Solid-wood cupboard doors cup when the air changes. This part goes across the back of one, two to a door, to keep it flat without stopping it from swelling.

The door is 460.5 mm wide and 16 mm thick, with upright grain. It grows about 0.25% in width for each 1% of moisture, between 8 and 12%. Measured from the middle of its width, it has 2.4 mm pilot holes, 12 mm deep, at 0 and ±150 mm. The screws are 3.5 x 35 mm with 7 mm countersunk heads.

On the hinge side, a hinge cup's flange reaches to 188 mm from the middle. Above the upper batten, a latch hangs down to 21 mm from the line of the screws. The inside of the door is seen when it is open, and hands reach past it. Quantity: 3200 a year.

It has to be stiff against cupping and loose along its length. I make it a pine strip with the grain lengthwise, 16 mm wide and standing 25 mm off the door, since stiffness grows with the cube of that height. At 360 mm long it ends 8 mm short of the hinge flange.

The middle screw has a round 4 mm hole and fixes the batten. The outer two run in slots 10 mm long, which let the screws slide 3 mm either way. The door moves only 150 x 0.25% = 0.4 mm there for each 1% of moisture. No glue is used, since it would lock the joint.

The heads sink 1 mm below the surface, so a 35 mm screw reaches 11 mm into the door and stays clear of its front. The outer corners are clipped by 8 mm, out of the way of hands. The slots are as wide as a stock 4 mm router cutter.

The model, in FreeCAD:

```python
"""Door batten."""

import FreeCAD as App
import Part
from FreeCAD import Vector

THIN = 16
BATTEN_L = 360
BATTEN_H = 25
BATTEN_CLIP = 8
BATTEN_SCREW_X, BATTEN_SLIDE, BATTEN_SINK = 150, 6, 1  # outer screws in slots
CLEAR_D = 4
HEAD_D = 7
SINK_D = HEAD_D + 2 * BATTEN_SINK

outline = Part.makePolygon([
    Vector(-BATTEN_L / 2, -THIN / 2, 0),
    Vector(BATTEN_L / 2, -THIN / 2, 0),
    Vector(BATTEN_L / 2, -THIN / 2, BATTEN_H - BATTEN_CLIP),
    Vector(BATTEN_L / 2 - BATTEN_CLIP, -THIN / 2, BATTEN_H),
    Vector(-BATTEN_L / 2 + BATTEN_CLIP, -THIN / 2, BATTEN_H),
    Vector(-BATTEN_L / 2, -THIN / 2, BATTEN_H - BATTEN_CLIP),
    Vector(-BATTEN_L / 2, -THIN / 2, 0),
])
batten = Part.Face(outline).extrude(Vector(0, THIN, 0))

screws = [Part.makeCylinder(CLEAR_D / 2, BATTEN_H)]
r = CLEAR_D / 2
for x in (-BATTEN_SCREW_X, BATTEN_SCREW_X):  # the door swells and shrinks under these screws
    x0, x1 = x - BATTEN_SLIDE / 2, x + BATTEN_SLIDE / 2
    slot = Part.Wire([
        Part.LineSegment(Vector(x0, -r, 0), Vector(x1, -r, 0)).toShape(),
        Part.Arc(Vector(x1, -r, 0), Vector(x1 + r, 0, 0), Vector(x1, r, 0)).toShape(),
        Part.LineSegment(Vector(x1, r, 0), Vector(x0, r, 0)).toShape(),
        Part.Arc(Vector(x0, r, 0), Vector(x0 - r, 0, 0), Vector(x0, -r, 0)).toShape(),
    ])
    screws.append(Part.Face(slot).extrude(Vector(0, 0, BATTEN_H)))
batten = batten.cut(screws)

mouths = App.BoundBox(
    -BATTEN_SCREW_X - SINK_D, -SINK_D / 2, BATTEN_H - 1,
    BATTEN_SCREW_X + SINK_D, SINK_D / 2, BATTEN_H + 1,
)
result = batten.makeChamfer(
    (SINK_D - CLEAR_D) / 2,
    [e for e in batten.Edges if mouths.isInside(e.BoundBox)],
)
Part.show(result)
```
